The gripper of our palletizing robot hangs on this part, and some customers will bolt on their own. Its lower side must therefore be a full ISO 9409-1-80-6-M8 face: register 100, pilot 50, six M8 and one 8 mm pin hole on an 80 circle.

Take the reducer's output face as datum. It is ø88, with four M10 threads on a 72 circle at 60, 120, 240 and 300° from the pin hole, and a dowel hole of 8 at radius 36, at 180°. An O-ring in it, of 42 middle diameter, keeps the grease in and seals on the flange. The tool face lies 30 below. The reducer's fixed case ends 4 above the datum. Our gripper's plate has a recess 5 deep for the register.

Load: 80 kg hanging, 410 N m of peak torque. Old grease must be drained through the reducer's ø30 bore, and the axis needs a mark for its zero. 300 a year.

Nearly every surface is round, so the flange is turned from C45 from both sides, drilled and tapped, and blackened.

A lip 3 high with an 88.05 bore centres it on the output and stays 1 clear of the fixed case. Four M10 screws go up from the tool side, sunk 11 deep so that the face stays flat. Their angles put them between the M8 holes. They are of class 12.9, as an 8.8 screw would yield at 37 kN. At an assumed 45 kN each and friction of 0.15 they hold 4 × 45,000 × 0.15 × 0.036 = 970 N m, against 410. A dowel fixes the angle.

The register stands 6 proud. In a recess 5 deep the tool therefore seats on the face, and the ø128 body stays 1 clear of it. The M8 threads are 17 deep, about twice their diameter.

A cross hole from the rim meets a short hole under the reducer's bore and lets old grease out. A reamed 8 mm hole in the rim takes the gauge that sets the zero.

CAD program (FreeCAD, mm):

```python
"""Tool flange, with Z up: the reducer's output face lies at z = 25, the tool face at z = -5, and the pin hole on +X."""

import math
import FreeCAD as App
import Part
from FreeCAD import Vector

WRIST_DROP = 152
WRIST_SEAT = -85
PITCH = {3: 0.5, 4: 0.7, 5: 0.8, 6: 1, 8: 1.25, 10: 1.5, 12: 1.75, 16: 2}
CORE = {3: 2.5, 4: 3.3, 5: 4.2, 6: 5, 8: 6.8, 10: 8.5, 12: 10.2, 16: 14}
CLEAR = {3: 3.4, 4: 4.5, 5: 5.5, 6: 6.6, 8: 9, 10: 11, 12: 13.5, 16: 17.5, 20: 22}
COUNTERBORE = {4: 8, 5: 10, 6: 11, 8: 15, 10: 18, 12: 20}
UP = Vector(0, 0, 1)
DOWN = Vector(0, 0, -1)
FRONT = Vector(1, 0, 0)
LEFT = Vector(0, 1, 0)

# size 20 E
WRIST_GEAR_CARRIER_D = 88
WRIST_GEAR_HEIGHT = 42
WRIST_GEAR_DOWEL = (36, 180)  # radius and angle, in the carrier's face
DOWEL_D, DOWEL_LONG = 8, 24


def polar(r, angle, z):
    return Vector(r * math.cos(math.radians(angle)), r * math.sin(math.radians(angle)), z)


def turned(*corners):
    """The profile (r, z) turned about Z."""
    points = [Vector(r, 0, z) for r, z in corners]
    face = Part.Face(Part.makePolygon(points + points[:1]))
    return face.revolve(Vector(0, 0, 0), Vector(0, 0, 1), 360)


def holes(spots, out, d, depth, tapped=0, counterbore=(), reamed=False):
    """Like holes in one face. d is the drill or the reamer, or the thread where tapped is its depth."""
    if reamed:
        core = round(d - (0.2 if d < 13 else 0.5), 1)
    else:
        core = CORE[d] if tapped else d
    r = core / 2
    step = depth if reamed else tapped

    if counterbore:
        profile = [(0, 0.5), (counterbore[0] / 2, 0.5), (counterbore[0] / 2, -counterbore[1]), (d / 2, -counterbore[1])]
    else:
        profile = [(0, 0.5), (d / 2, 0.5)]
    if step:
        profile += [(d / 2, -step), (r, -step)]
    if step < depth:
        profile.append((r, -depth))
    profile.append((0, -depth - 0.6 * r))

    tool = turned(*profile)
    rotation = App.Rotation(Vector(0, 0, 1), out)
    return [tool.transformed(App.Placement(p, rotation).toMatrix()) for p in spots]


def tapped(spots, out, m, thread):
    return holes(spots, out, m, thread + math.ceil(3 * PITCH[m]), thread)


def clearance(spots, out, m, wall, sunk=0):
    return holes(spots, out, CLEAR[m], wall + 1, counterbore=(COUNTERBORE[m], sunk) if sunk else ())


def reamed(spots, out, d, depth):
    return holes(spots, out, d, depth, reamed=True)


def dowelled(spots, out):
    """Half the seat of a dowel, which slips in and lies captive between the two pieces."""
    return reamed(spots, out, DOWEL_D, DOWEL_LONG / 2 + 1)


def mastering(spot, out, depth=12):
    """One of the two reamed holes that a gauge brings in line to set an axis' zero."""
    return reamed([spot], out, 8, depth)


def circle(d, count, z, start=0):
    return [polar(d / 2, start + 360 * k / count, z) for k in range(count)]


FLANGE_D, FLANGE_REGISTER, FLANGE_FACE, FLANGE_PILOT, FLANGE_CIRCLE, FLANGE_CARRIER_CIRCLE = 128, 100, -5, 50, 80, 72
FLANGE_THICK = WRIST_DROP + WRIST_SEAT - WRIST_GEAR_HEIGHT
FLANGE_CARRIER_SPOTS = [polar(FLANGE_CARRIER_CIRCLE / 2, a, FLANGE_FACE) for a in (60, 120, 240, 300)]
FLANGE_SINKS = clearance(FLANGE_CARRIER_SPOTS, DOWN, 10, FLANGE_THICK - FLANGE_FACE, 11)
FLANGE_HOLES = tapped(circle(FLANGE_CIRCLE, 6, FLANGE_FACE, 30), DOWN, 8, 17)
FLANGE_PIN_HOLE = reamed([Vector(FLANGE_CIRCLE / 2, 0, FLANGE_FACE)], DOWN, 8, 10)
FLANGE_DOWEL = dowelled([polar(*WRIST_GEAR_DOWEL, FLANGE_THICK)], UP)
FLANGE_MASTER = mastering(Vector(0, FLANGE_D / 2, 17), LEFT)
FLANGE_DRAIN = (holes([Vector(FLANGE_D / 2, 0, 15)], FRONT, 6, FLANGE_D / 2 - 16, 10)
                + holes([Vector(15, 0, FLANGE_THICK)], UP, 6, 11))


def flange_profile():
    r, top, face = FLANGE_D / 2, FLANGE_THICK + 3, FLANGE_FACE
    register, pilot, lip = FLANGE_REGISTER / 2 - 0.02, FLANGE_PILOT / 2, WRIST_GEAR_CARRIER_D / 2 + 0.025
    return [(0, face + 6), (pilot, face + 6), (pilot, face + 0.5), (pilot + 0.5, face),
            (register - 0.5, face), (register, face + 0.5), (register, 1),
            (r - 1, 1), (r, 2), (r, top - 1), (r - 1, top),
            (lip + 0.5, top), (lip, top - 0.5), (lip, FLANGE_THICK), (0, FLANGE_THICK)]


result = turned(*flange_profile()).cut(
    FLANGE_SINKS + FLANGE_HOLES + FLANGE_PIN_HOLE + FLANGE_DOWEL + FLANGE_MASTER + FLANGE_DRAIN)
Part.show(result)
```
